- Turns a gearmotor's rotation into the stroke of one or two pull rods. The stroke is 24 mm.
- Datum: the motor's mounting face, on the shaft's axis.
- The shaft is 12 mm thick and ends 22 mm from the datum. Its key is 4 mm wide, 10 mm long and stands 1.5 mm proud.
- Fixed parts of the motor and its screws reach 10 mm from the datum. The crank's outer face lies at 23 mm.
- A steel pin, 8 mm thick, stands out of that face and carries the rods; the farther one pulls 21.2 mm from the face. In the crank the pin bears over all but the last 1 mm, where it ends in a chamfer.
- Worst loads: 14 N m on the shaft; separately, rod pulls that bend the pin by 18 N m at the face. Limit 0.6 of yield.
- The crank comes off for service.
- Runs at 20 rpm, greased, indoors. 150 a year.

Half the stroke gives the throw: the pin's hole lies 12 mm from the shaft's axis. That leaves 2 mm of steel between the 12 mm bore and the 8 mm hole, so I want C45 and a full disc, not a slim arm. A disc of 40 mm leaves 4 mm outside the pin and comes straight off the lathe.

The pin is pressed in, and the thickness follows from its bending. The 18 N m come from a pull of 850 N, 21.2 mm out, and the hole takes both. In a 12 mm disc the pin bears over 11 mm, and about their middle the pull makes 850 × 26.7 = 22,700 N mm. That presses on the hole's mouth with about 6 × 22,700 / (8 × 11²) + 850 / (8 × 11) = 150 MPa. With 8 mm it would be 337, past 0.6 of C45's 340. Twelve millimetres also fits between 10 and 23 and leaves 1 mm to the motor.

The keyway is 4 mm wide and 1.8 mm deep. The set screw's 5 mm hole cuts 3 mm out of each of its sides, so 7 mm of the key's 10 bear, 1.84 mm high from the bore's edge to the key's top. At 14 N m, 6.6 mm from the axis, the key's side sees 2,120 N / 12.9 mm² = 164 MPa, within 0.6 of 340. An M5 thread runs in from the rim above the key; its set screw presses on the key and keeps the crank from sliding off.

The part in FreeCAD (millimetres):

```python
"""Crank. z = 0 is its outer face, 23 mm from the motor's mounting face; +z points to the motor."""

import FreeCAD as App
import Part
from FreeCAD import Vector

EDGE = 0.5  # lead-in chamfer on turned ends and bores
MOTOR_SHAFT = 12
THROW = 12
CRANK = (40, 12)
KEY = 4
KEYWAY = 1.8


def turned(size, bore):
    """A bored disc of (diameter, height), its ends and the mouths of its bore chamfered."""
    outer, inner, height = size[0] / 2, bore / 2, size[1]
    # The section lies at +y, so that the seam of the bore falls in the keyway
    section = [
        Vector(0, inner + EDGE, 0),
        Vector(0, inner, EDGE),
        Vector(0, inner, height - EDGE),
        Vector(0, inner + EDGE, height),
        Vector(0, outer - EDGE, height),
        Vector(0, outer, height - EDGE),
        Vector(0, outer, EDGE),
        Vector(0, outer - EDGE, 0),
    ]
    face = Part.Face(Part.makePolygon(section + section[:1]))
    return face.revolve(Vector(0, 0, 0), Vector(0, 0, 1), 360)


size = CRANK
bore = MOTOR_SHAFT
throw = THROW

crank = turned(size, bore)
crank = crank.cut(Part.makeCylinder(8 / 2, size[1] + 2, Vector(throw, 0, -1)))
crank = crank.cut(Part.makeCylinder(5 / 2, size[0], Vector(0, 0, size[1] / 2), Vector(0, 1, 0)))
crank = crank.cut(Part.makeBox(KEY, bore / 2 + KEYWAY, size[1], Vector(-KEY / 2, 0, 0)))

result = crank
Part.show(result)
```
